- Keeps walls away from one propeller of a 24 g indoor toy quadcopter. The worst case to fend off is a drift into a wall at 0.3 m/s, taken by one guard.
- Datum: motor's axis, with z = 0 at the circuit board's top; +x points away from the drone's centre.
- Propeller: 24 mm radius, blades between about z = 16 and 20. Another propeller turns on each inner side, so only the outside is free.
- It mounts on the motor holder's neck, 7.45 mm in diameter up to z = 13.2. Two ribs beside the arm form a stop at z = 10.8.
- On the -x side a web, 3.1 mm wide, stands out to radius 4.3, up to z = 12.
- At ±y the holder has notches from z = 8.4 down to 5.0, narrowing from 2.9 to 2.55 mm. Each opens inward under a ledge at z = 6.8, radius 3.77.
- Must go on and come off by hand.
- 400,000 a year.

Only the outside can meet a wall, so an 81° hoop is enough. It is 2.2 mm wide and 1.1 mm thick, at a radius of 27.7 mm. Its outer edge is 4.8 mm beyond the blade tips and its inner edge 2.6 mm.

Two struts, 70° apart, run out below the blades and turn up to the hoop. They are about 1.1 mm wide and taper from 2.1 to 1.4 mm deep on the way out, with blends at both ends. That is slender: it suits the slow drift, which is still to be tested, but not a crash.

The collar is open toward the arm, to pass the web. Four ribs in its bore press on the neck by 0.04 mm a side. Two tabs wedge in the notches, and their 0.45 mm barbs hook under the ledge. The barbs slope 32°, so they draw the collar down on its stop and still let go to a firm pull.

PA6 takes the repeated snapping, and one moulding includes it all.

CAD program (FreeCAD, mm):

```python
"""Guard. The origin is on the motor's axis, 12.4 mm below the circuit board's top: take 12.4 off each z here to get the brief's. The pod is the motor holder."""

import math

import FreeCAD as App
import Part
from FreeCAD import Vector

DRAFT, SHUT = 1, 3  # degrees: on walls, and where steel shuts on steel
TIGHT = 0.04
POD_R = 5.1
NECK_R, NECK_Z = 3.75, (20.3, 25.6)  # its top lies inside the guard's collar
LEDGE_Z = 19.2
COLLAR_R, COLLAR_Z, COLLAR_POST = (3.85, 4.6), (23.2, 26.1), (-3.85, 2.4)
COLLAR_RIB, COLLAR_RIB_ANGLES = 0.8, (50, -50, 128, -128)  # ribs in the bore that grip the neck
TAB_W, TAB_Z, TAB_R = 2.9, 17.6, 1.4
TAB_BARB = 0.45
TAB_SLOPE = 32
STRUT_ANGLE, STRUT_W, STRUT_Z, KNEE_X, KNEE_R = 35, 1.1, (24.0, 24.7), 25.7, 2.2
ROOT_R, FLARE_R = 1.3, 0.6  # each strut blends into the collar and into the hoop
HOOP_R, HOOP_W, HOOP_T, HOOP_Z, HOOP_ANGLE = 27.7, 2.2, 1.1, 33.9, 81

X, Y, Z = Vector(1, 0, 0), Vector(0, 1, 0), Vector(0, 0, 1)


def on_arm(angle, x=0, z=0):
    return App.Rotation(Z, angle).multVec(Vector(x, 0, z))


def slope(angle):
    return math.tan(math.radians(angle))


def outline(points, y=0):
    """A face across y, from its corners in x and z."""
    return Part.Face(Part.makePolygon([Vector(x, y, z) for x, z in [*points, points[0]]]))


def edges_at(shape, x, z):
    """The edges along y, centred on y = 0, at x and z."""
    return [e for e in shape.Edges if e.CenterOfMass.distanceToPoint(Vector(x, 0, z)) < 0.01]


def tapered(length, width, z0, z1, angle):
    """A block that narrows from z0 toward z1."""
    wide = width / 2
    narrow = wide - abs(z1 - z0) * slope(angle)
    points = [(-wide, z0), (wide, z0), (narrow, z1), (-narrow, z1), (-wide, z0)]
    return Part.Face(Part.makePolygon([Vector(0, y, z) for y, z in points])).extrude(X * length)


def turned(points):
    """An outline in radius and z, turned about z."""
    return outline(points).revolve(Vector(0, 0, 0), Z, 360)


def tab_half(z):
    """Half the width of the guard's tab, which narrows downward."""
    return TAB_W / 2 + (z - (COLLAR_Z[0] + TAB_Z) / 2) * slope(SHUT)


def neck_r(z):
    """The neck has no draft where the guard's collar grips it."""
    return NECK_R - (min(z, COLLAR_Z[0]) - NECK_Z[0]) * slope(DRAFT / 2)


def strut():
    inner, root, deep = HOOP_R - HOOP_W / 2, COLLAR_R[0] + 0.3, COLLAR_Z[1] - STRUT_Z[1]
    knee, heel = (KNEE_X, COLLAR_Z[1]), (KNEE_X + deep - 0.1, STRUT_Z[1])
    points = [(root, COLLAR_Z[1]), knee, (inner, HOOP_Z), (inner + deep, HOOP_Z), heel, (root, STRUT_Z[0])]
    bar = outline(points, -STRUT_W).extrude(Y * (2 * STRUT_W))
    bar = bar.makeFillet(KNEE_R, edges_at(bar, *knee))
    bar = bar.makeFillet(KNEE_R + deep, edges_at(bar, *heel))
    bar = bar.common(tapered(2 * HOOP_R, STRUT_W + 0.2, HOOP_Z, STRUT_Z[0] - 1, 0.7))
    # it blends into the collar
    low = STRUT_Z[0] + 0.15
    height = COLLAR_Z[1] - low
    reach = COLLAR_R[1] - 0.08 + ROOT_R
    side = (STRUT_W - 0.1) / 2 + ROOT_R
    end = math.sqrt(reach**2 - side**2)
    half = side * (1 - ROOT_R / reach)
    blend = Part.makeBox(end - root, 2 * half, height, Vector(root, -half, low))
    for way in (1, -1):
        blend = blend.cut(Part.makeCylinder(ROOT_R, height, Vector(end, way * side, low)))
    # and into the hoop
    under = HOOP_Z - HOOP_T / 2
    start, length, width = inner + 0.25, deep - 0.45, STRUT_W + 1.6 * FLARE_R
    flare = Part.makeBox(length, width, FLARE_R + 0.3, Vector(start, -width / 2, under - FLARE_R))
    for way in (1, -1):
        centre = Vector(start, way * (STRUT_W / 2 + FLARE_R), under - FLARE_R)
        flare = flare.cut(Part.makeCylinder(FLARE_R, length, centre, X))
    return bar.fuse([blend, flare]).removeSplitter()


def collar_side():
    """The collar seen from the side: a band, and a tab that narrows downward."""
    low, top = COLLAR_Z
    root, tip = tab_half(low), tab_half(TAB_Z)
    points = [(-POD_R, top), (-POD_R, low), (-root, low), (-tip, TAB_Z), (tip, TAB_Z), (root, low), (POD_R, low), (POD_R, top)]
    prism = outline(points, -POD_R).extrude(Y * (2 * POD_R))
    return prism.makeFillet(TAB_R, edges_at(prism, -root, low) + edges_at(prism, root, low))


def collar_bore():
    """The inside of collar and tab, in radius and z, from the top to the barb's crest. The barb's slope bears on the pod's ledge and draws the collar down on its ribs."""
    ledge, face = NECK_R + 0.02, COLLAR_R[0] - 0.06
    root = LEDGE_Z + (face - ledge + TIGHT) / slope(TAB_SLOPE)
    return [(COLLAR_R[0], COLLAR_Z[1]), (face, root), (ledge - TAB_BARB, root - (face - ledge + TAB_BARB) / slope(TAB_SLOPE))]


def make_hoop():
    half, z = HOOP_ANGLE / 2, HOOP_Z - HOOP_T / 2
    inner, outer = HOOP_R - HOOP_W / 2, HOOP_R + HOOP_W / 2
    left, right = [on_arm(way * half, HOOP_R, z) + on_arm(way * (half + 90), HOOP_W / 2) for way in (1, -1)]
    arcs = [
        Part.Arc(on_arm(-half, outer, z), on_arm(0, outer, z), on_arm(half, outer, z)),
        Part.Arc(on_arm(half, outer, z), left, on_arm(half, inner, z)),
        Part.Arc(on_arm(half, inner, z), on_arm(0, inner, z), on_arm(-half, inner, z)),
        Part.Arc(on_arm(-half, inner, z), right, on_arm(-half, outer, z)),
    ]
    hoop = Part.Face(Part.Wire([arc.toShape() for arc in arcs])).extrude(Z * HOOP_T)
    return hoop.makeFillet(0.45, [e for e in hoop.Edges if isinstance(e.Curve, Part.Circle)])


def make_guard():
    (bore, outer), (low, top) = COLLAR_R, COLLAR_Z
    crest, catch = collar_bore()[-1]
    # the collar with its two tabs, each with a barb that springs into the pod
    guard = turned([*collar_bore(), (crest, catch - 0.15), (bore, TAB_Z), (outer - 0.1, TAB_Z), (outer, top)])
    guard = guard.common(collar_side())
    guard = guard.cut(Part.makeBox(POD_R, 2 * COLLAR_POST[1], top - low, Vector(-1.5 * POD_R, -COLLAR_POST[1], low)))
    posts = [Part.makeCylinder(0.7, top - low, Vector(COLLAR_POST[0], way * COLLAR_POST[1], low)) for way in (1, -1)]
    guard = guard.fuse(posts).removeSplitter()
    rib = turned([(0, low), (COLLAR_RIB / 4, low), (COLLAR_RIB / 2, low + 0.4), (COLLAR_RIB / 2, top), (0, top)])
    ribs = [rib.translated(on_arm(angle, neck_r(low) - TIGHT + COLLAR_RIB / 2)) for angle in COLLAR_RIB_ANGLES]
    guard = guard.fuse(ribs).removeSplitter()
    bar = strut()
    struts = [bar.rotated(Vector(0, 0, 0), Z, angle) for angle in (STRUT_ANGLE, -STRUT_ANGLE)]
    guard = guard.fuse(struts).removeSplitter()
    return guard.fuse(make_hoop()).removeSplitter()


result = make_guard()
Part.show(result)
```
